A mower's deck lift has a pair of tie bars on each side that slide fore and aft. A coil spring beside them helps to carry the deck, and this part passes its push to the bars.

1. It bolts to the outer tie bar's flat outer face by an M12 pin and, 35 mm behind it, an M10 bolt.
2. The spring's axis is parallel to the bars, 35.1 mm out from that face and level with both fastenings. The spring bears 32 mm ahead of the M12 pin.
3. The spring is 42 mm outside and 32 mm inside. It pushes rearward with 115 N at the highest cut and 800 N at the lowest.
4. A 15.9 mm rod runs through the spring to keep it straight, and is to be fixed to this part.
5. The frame rail's top lies 55 mm below the axis.

600 a year, outdoors.

The push acts beside the bars, so the part is an angle: one leg flat on the tie bar, the other across the spring's end. A single bend in 4.76 mm S235 makes it.

The long leg is weakest across the M12 pin's hole. 800 N acts 33 mm from the leg's middle, which gives 26 N·m from the bend to the pin. Beside the bend the plate is 50 mm wide, and that is 139 MPa. The hole leaves 37.8 mm, which makes 184 MPa if the pin's clamping isn't counted; the steel yields at 235 MPa. In 3 mm sheet it would be over 450 MPa, far above the yield.

The 50 mm height and the 58 mm long cross leg support the whole 42 mm spring end clear of the bend's radius. A 16.1 mm hole locates the guide rod for welding. In the long leg, holes of 12.2 and 10.5 mm take the pin and the bolt; two fastenings keep the seat from turning.

The angle is symmetrical in height, so turning it over gives the other side's seat.

The part in build123d (millimetres):

```python
"""Spring seat, the left one, where it lies in the mower.

x runs outward from the mower's middle, y rearward, z up from the spring's axis.
The tie bar's outer face lies at x = 343.8, the M12 pin at y = -80.
"""

from build123d import *

SKIN = 1.9
SHEET = 3.04
PLATE = 4.76
BEND_R = {SKIN: 2, SHEET: 3.2, PLATE: 5}  # inside radius for each thickness
FRAME_X = 398  # outer face of the rails
RAIL_W = 38.1
RAIL_X = FRAME_X - RAIL_W / 2
PIVOT_HOLE = 12.2
CRANK_X = 334
LINK_GAP = 10.1
LINK_HOLE = 10.5
LINK_OUT = LINK_GAP / 2 + PLATE
DRIVE_Y = -80
SEAT_BOLT_Y = -45
SEAT_Y = -112
SPRING_ROD_D = 15.875


def beside(line, d):
    """The polyline that runs at d to the left of line."""
    p = [Vector(*q) for q in line]
    normals = [Vector(-(b - a).Y, (b - a).X).normalized() for a, b in zip(p, p[1:])]
    pairs = zip([normals[0], *normals], [*normals, normals[-1]])
    return [tuple(q + (m + n) * (d / (1 + m.dot(n))))[:2] for q, (m, n) in zip(p, pairs)]


def outline(points, plane=Plane.XY):
    """A polygon; a third number at a corner rounds it."""
    with BuildSketch() as sketch:
        with BuildLine():
            Polyline(*[p[:2] for p in points], close=True)
        make_face()
        for p in points:
            if len(p) > 2:
                fillet(sketch.vertices().sort_by_distance((*p[:2], 0))[0], p[2])
    face = sketch.face()
    return plane * (face if face.normal_at().Z > 0 else -face)


def folded(line, t, plane, r=None):
    """The section of a bent sheet: one face follows line, the metal lies to its left."""
    other, r = beside(line, t), r or BEND_R[t]
    turns = [(b[0] - a[0]) * (c[1] - b[1]) > (b[1] - a[1]) * (c[0] - b[0]) for a, b, c in zip(line, line[1:], line[2:])]
    near = [(*p, r + t * left) for p, left in zip(line[1:-1], turns)]
    far = [(*p, r + t * (not left)) for p, left in zip(other[1:-1], turns)]
    return outline([line[0], *near, line[-1], other[-1], *far[::-1], other[0]], plane)


ALONG_X, ALONG_Y = Plane.YZ, Plane.XZ  # sketches in (y, z) grow toward +x, those in (x, z) toward -y

x = CRANK_X + LINK_OUT
with BuildPart() as seat:
    extrude(folded([(x, SEAT_BOLT_Y + 16), (x, SEAT_Y), (RAIL_X + 23, SEAT_Y)], PLATE, Plane.XY), 25, both=True)
    with BuildSketch(ALONG_X.offset(x)):
        with Locations((DRIVE_Y, 0)):
            Circle(PIVOT_HOLE / 2)
        with Locations((SEAT_BOLT_Y, 0)):
            Circle(LINK_HOLE / 2)
    extrude(amount=PLATE, mode=Mode.SUBTRACT)
    with BuildSketch(ALONG_Y.offset(-SEAT_Y)):
        with Locations((RAIL_X, 0)):
            Circle(SPRING_ROD_D / 2 + 0.1)
    extrude(amount=-PLATE, mode=Mode.SUBTRACT)

result = seat.part
```
